Low on the front of a machining centre, at its left end, a panel has to close the enclosure under the front panel and carry a small work shelf.

Datum, in mm: left from the seam with the next apron, up from the skirt's top, back from the front face.
- The panel ends at 767.5 left, behind the side wall, and at 330 up, under the front panel.
- M6 screws, all 19 back: to the skirt at 130 and 580 left, through the door track, which lies on this panel's lower edge; to the front panel at 230 and 630 left; to the next apron at 270 up; to the side wall at 130 up.
- The track's drain openings start 36 back and must stay clear.
- Shelf: M6 screws at 80 and 560 left, 280 up, and at 320 left, 175 up. Loaded, it weighs 20 kg, centred 110 in front; its back ends at 150 up.
- Coolant runs down the inside.
- 40 a year.

Four neighbours meet this panel at its edges, so it is a shallow box: 2.5 mm S235, 767.5 x 330 mm, with a 32 mm fold backward on every side. The folds stiffen the face and hold the seam screws out of sight, but for the one at the side wall, whose head shows on that wall's outside. At 32 mm deep, the lower one ends 4 mm before the track's drain openings. Laser and brake make it without tools of its own, and it is powder coated.

To be bent, the folds stop 5 mm short of each corner. Left so, they would let coolant out through four holes of 5 x 5 mm. Each corner is therefore filled with weld over the folds' whole depth, and ground flush ahead of coating, because the neighbours lie against it. When the panel is fitted, its seams and the shelf's screws are set in sealant.

Holes are tapped M6 where a neighbour's screw ends in this panel: in the top fold, in the fold at the side wall, and in the face for the shelf. Where a screw only passes through, toward skirt and next apron, they are 6.6 mm.

The shelf leans on its lower edge, 130 mm under its upper screws. At 20 kg in all they pull with 196 x 110 / 130 = 166 N, or 83 N each. Two and a half turns of M6 thread in the sheet hold that, so the face needs no nuts or backing plate.

The part in build123d (millimetres):

```python
"""Left outer apron.

The origin is on its front face, at the skirt's top and the seam with the next apron.
x runs to the right, so the panel lies at negative x; y runs up, z to the front.
"""

import math
from functools import cache
from build123d import *

UP, DOWN, RIGHT, LEFT, BACK, FRONT = (0, 0, 1), (0, 0, -1), (1, 0, 0), (-1, 0, 0), (0, 1, 0), (0, -1, 0)
CUT = Mode.SUBTRACT
HOME = Location()
SKETCH_PLANES = {"X": (Plane.YZ, RIGHT), "Y": (Plane.XZ, BACK), "Z": (Plane.XY, UP)}
CLEARANCE = {3: 3.4, 4: 4.5, 5: 5.5, 6: 6.6, 8: 9, 10: 11, 12: 13.5, 16: 17.5, 24: 26}
G1_8, G1_4, G3_8, G1_2 = 9.73, 13.16, 16.66, 20.96  # pipe threads, ISO 228
PITCH = {3: 0.5, 4: 0.7, 5: 0.8, 6: 1, 8: 1.25, 10: 1.5, 12: 1.75, 16: 2, 24: 3, G1_8: 0.907, G1_4: 1.337, G3_8: 1.337, G1_2: 1.814}
CAP_HEAD = {4: (7, 4, 3), 5: (8.5, 5, 4), 6: (10, 6, 5), 8: (13, 8, 6), 10: (16, 10, 8), 12: (18, 12, 10), 16: (24, 16, 14), 24: (36, 24, 19)}
HALF_W = 1940
REAR_WALL_Y = 2370
SHEET_T = 2.5
FOLD = 32
APRON_Z = 490
SILL_Z = 820
APRON_SEAMS = (850, 1170)
INNER_HALF = HALF_W - SHEET_T
TRACK_T = 4
SHELF_X = -1490
SHELF_Z = 810


def frame(origin, z=UP, x=RIGHT):
    return Plane(origin, x_dir=x, z_dir=z).location


def point(at, p=(0, 0, 0)):
    """A point of the frame at, in the frame that holds it."""
    return tuple(round(v, 10) for v in (at * Pos(*p)).position)


def direction(at, way):
    return tuple(round(a - b, 10) for a, b in zip(point(at, way), point(at)))


def flipped(p):
    return (-p[0], p[1], p[2])


def other_hand(at):
    """Where the mirrored piece stands on the machine's other side."""
    return frame(flipped(point(at)), flipped(direction(at, UP)), flipped(direction(at, LEFT)))


def grid(xs, ys, zs):
    return [(x, y, z) for x in xs for y in ys for z in zs]


def polar(radius, angle, centre=(0, 0)):
    return (centre[0] + radius * math.cos(math.radians(angle)), centre[1] + radius * math.sin(math.radians(angle)))


def tan(angle):
    return math.tan(math.radians(angle))


def oblong(u0, u1, v0, v1, r=0):
    return [(u0, v0, r), (u1, v0, r), (u1, v1, r), (u0, v1, r)]


def outline(points):
    """A sketch through corners (u, v) or (u, v, radius)."""
    corners = []
    for before, here, after in zip(points[-1:] + points[:-1], points, points[1:] + points[:1]):
        p, r = Vector(here[:2]), here[2] if len(here) > 2 else 0
        a, b = (Vector(before[:2]) - p).normalized(), (Vector(after[:2]) - p).normalized()
        half = math.radians(a.get_angle(b)) / 2
        corners.append([p + a * (r / math.tan(half)), p + (a + b).normalized() * (r / math.sin(half) - r), p + b * (r / math.tan(half))] if r else [p])
    edges = []
    for corner, following in zip(corners, corners[1:] + corners[:1]):
        if len(corner) == 3:
            edges.append(Edge.make_three_point_arc(*corner))
        if (corner[-1] - following[0]).length > 1e-6:
            edges.append(Edge.make_line(corner[-1], following[0]))
    return Face(Wire(edges))


def extrusion(axis, points, start, end):
    plane, way = SKETCH_PLANES[axis]
    return Solid.extrude(Pos(Vector(way) * start) * plane.location * outline(points), Vector(way) * (end - start))


def core_size(d, pitch):
    """The stock drill for a thread."""
    return round(d - pitch, 1) if d - pitch <= 13 else round(2 * (d - pitch)) / 2


def drill_point(d, depth, angle=140):
    return [(d / 2, depth), (0, depth + d / 2 * tan(90 - angle / 2))]


def tapped_end(d, depth, pitch):
    return [(d / 2, depth), (core_size(d, pitch) / 2, depth), *drill_point(core_size(d, pitch), depth + 2 * pitch)]


def drills(profile, way, spots):
    drill = Solid.revolve(Plane.XZ.location * outline(profile), 360, Axis.Z)
    return [Plane(p, z_dir=way).location * drill for p in spots]


def bent_section(points, t):
    """The section of bent sheet: one face runs through the points, the metal lies to its right. A third number is an inside radius other than t."""
    ways = [(Vector(b[:2]) - Vector(a[:2])).normalized() for a, b in zip(points, points[1:])]
    near, far = [], []
    for p, a, b in zip(points, ways[:1] + ways, ways + ways[-1:]):
        turn, r = a.cross(b).Z, p[2] if len(p) > 2 else t
        shift = Vector(a.Y + b.Y, -a.X - b.X) * (t / (1 + a.dot(b)))
        radii = (0, 0) if abs(turn) < 1e-9 else (r, r + t) if turn > 0 else (r + t, r)
        near.append((p[0], p[1], radii[0]))
        far.append((p[0] + shift.X, p[1] + shift.Y, radii[1]))
    return near + far[::-1]


class Flange:
    def __init__(self, length, angle=90, lip=0, short=(0, 0)):
        self.length, self.angle, self.lip, self.short = length, angle, lip, short


def panel(corners, t, flanges, radius=None):
    """Sheet with its outer face on z = 0, corners anticlockwise at its outside sizes.

    flanges: {edge: Flange}; edge k starts at corner k. A positive angle folds toward -z; a lip folds
    on by 90 degrees (back, if negative); short leaves so much of the edge bare at its two ends.
    """
    corners, radius = [Vector(c[:2]) for c in corners], radius or t
    ways = [(b - a).normalized() for a, b in zip(corners, corners[1:] + corners[:1])]
    backs = [(radius + t if flanges[k].angle > 0 else radius) * tan(abs(flanges[k].angle) / 2) if k in flanges else 0 for k in range(len(corners))]
    flat = [c + (ways[k] * backs[k - 1] - ways[k - 1] * backs[k]) / ways[k - 1].cross(ways[k]).Z for k, c in enumerate(corners)]
    solids = [extrusion("Z", [(p.X, p.Y) for p in flat], -t, 0)]
    for k, flange in flanges.items():
        line = [(0, 0), (backs[k], 0, radius), polar(flange.length, -flange.angle, (backs[k], 0))]
        if flange.lip:
            line.append(polar(flange.lip, -flange.angle - 90, line[-1]))
        length = (flat[(k + 1) % len(flat)] - flat[k]).length
        solids.append(frame(flat[k], UP, (ways[k].Y, -ways[k].X, 0)) * extrusion("Y", bent_section(line, t), flange.short[0], length - flange.short[1]))
    add(solids)


class Screws:
    """A set of like screws. spots lie under the heads, way is where they point, grip is what they clamp, sunk a counterbore's depth."""

    def __init__(self, head, d, length, grip, way, spots, sunk=0):
        self.head, self.d, self.length, self.grip, self.way, self.spots, self.sunk = head, d, length, grip, way, spots, sunk

    def _replace(self, way, spots):
        return Screws(self.head, self.d, self.length, self.grip, way, spots, self.sunk)

    def placed(self, at):
        return self._replace(way=direction(at, self.way), spots=[point(at, p) for p in self.spots])

    def left(self):
        return self._replace(way=flipped(self.way), spots=[flipped(p) for p in self.spots])

    def threads(self, at=HOME):
        """The tapped holes that a bought piece in the frame at has for them."""
        own = self.placed(at.inverse())
        return [thread(False, self.d, PITCH[self.d], *(tuple(Vector(p) + Vector(own.way) * s) for s in (self.grip, self.length + 0.6 * self.d))) for p in own.spots]


def thread(male, d, pitch, start, end):
    """start and end: points, or heights on the Z axis."""
    start, end = (list(p) if isinstance(p, tuple) else [0, 0, p] for p in (start, end))
    return {"male": male, "d": d, "pitch": pitch, "from": start, "to": end}


def screw_holes(at, *sets, clearance=CLEARANCE):
    """Drills the piece that stands in the frame at: clearance within the screws' grip, tapped two pitches past their tips beyond it."""
    tools = []
    for s in sets:
        s = s.placed(at.inverse())
        clear, seat = clearance[s.d] / 2, CAP_HEAD[s.d][0] / 2 + 1
        mouth = [(0, -s.sunk), (seat, -s.sunk), (seat, 0)] if s.sunk else [(0, 0)]
        tools += drills([*mouth, (clear, 0), (clear, s.grip), (s.d / 2, s.grip), *tapped_end(s.d, s.length + 2 * PITCH[s.d], PITCH[s.d])], s.way, s.spots)
    add(tools, mode=CUT)


def left_hand(right):
    with BuildPart() as piece:
        add(right)
        mirror(about=Plane.YZ, mode=Mode.REPLACE)
    return piece.part


CENTRE_APRON, INNER_APRON, OUTER_APRON = (frame((x, 0, APRON_Z), FRONT) for x in (0, *APRON_SEAMS))
SHELF = Pos(SHELF_X, 0, SHELF_Z)
SEAM = 19  # from a panel's outer face to the screws in its folds


def panel_screws(way, spots, grip=SHEET_T):
    return Screws("Button", 6, 10 if grip < 5 else 16, grip, way, spots)


def side_screws(*places):
    return panel_screws(LEFT, [(HALF_W, y, z) for y, z in places])


def side_seams(*zs):
    return [(y, z) for y in (SEAM, REAR_WALL_Y + SEAM) for z in zs]


LOWER_WALL_SCREWS = side_screws(*side_seams(620))
LOWER_TRACK_SCREWS = panel_screws(DOWN, grid((150, 700, 1010, 1300, 1750), [SEAM], [APRON_Z + SHEET_T + TRACK_T]), SHEET_T + TRACK_T)
APRON_SCREWS = panel_screws(LEFT, grid([x + SHEET_T for x in APRON_SEAMS], [SEAM], [760]))
FRONT_PANEL_SCREWS = panel_screws(DOWN, grid((1000, 1400, 1800), [SEAM], [SILL_Z + SHEET_T]))
SHELF_SCREWS = panel_screws(BACK, [(x, -SHEET_T, -drop) for x, drop in ((-240, 40), (240, 40), (0, 145))])
BOXED = dict.fromkeys(range(4), Flange(FOLD))


def corner_welds(wide, high):
    """Fills the corners that a boxed panel's folds leave open, ground flush with its outside."""
    bend = 2 * SHEET_T  # outside radius of the folds, which stop so far from each corner
    with BuildPart(mode=Mode.PRIVATE) as welds:
        add(extrusion("Z", oblong(0, wide, 0, high), -FOLD, 0))
        fillet(welds.faces().sort_by(Axis.Z)[-1].edges(), bend)
        between = ((bend, wide - bend, -bend, high + bend), (-bend, wide + bend, bend, high - bend))
        add([extrusion("Z", oblong(*sides), -2 * FOLD, FOLD) for sides in between], mode=CUT)  # leaves the four corners
    add(welds.part)


@cache
def make_right_outer_apron():
    wide, high = INNER_HALF - APRON_SEAMS[1], SILL_Z - APRON_Z
    with BuildPart() as apron:
        panel(oblong(0, wide, 0, high), SHEET_T, BOXED)
        corner_welds(wide, high)  # keeps the coolant in
        screw_holes(OUTER_APRON, LOWER_TRACK_SCREWS, APRON_SCREWS, FRONT_PANEL_SCREWS, LOWER_WALL_SCREWS)
    return apron.part


with BuildPart() as apron:
    add(left_hand(make_right_outer_apron()))
    screw_holes(other_hand(OUTER_APRON), SHELF_SCREWS.placed(SHELF))

result = apron.part
```
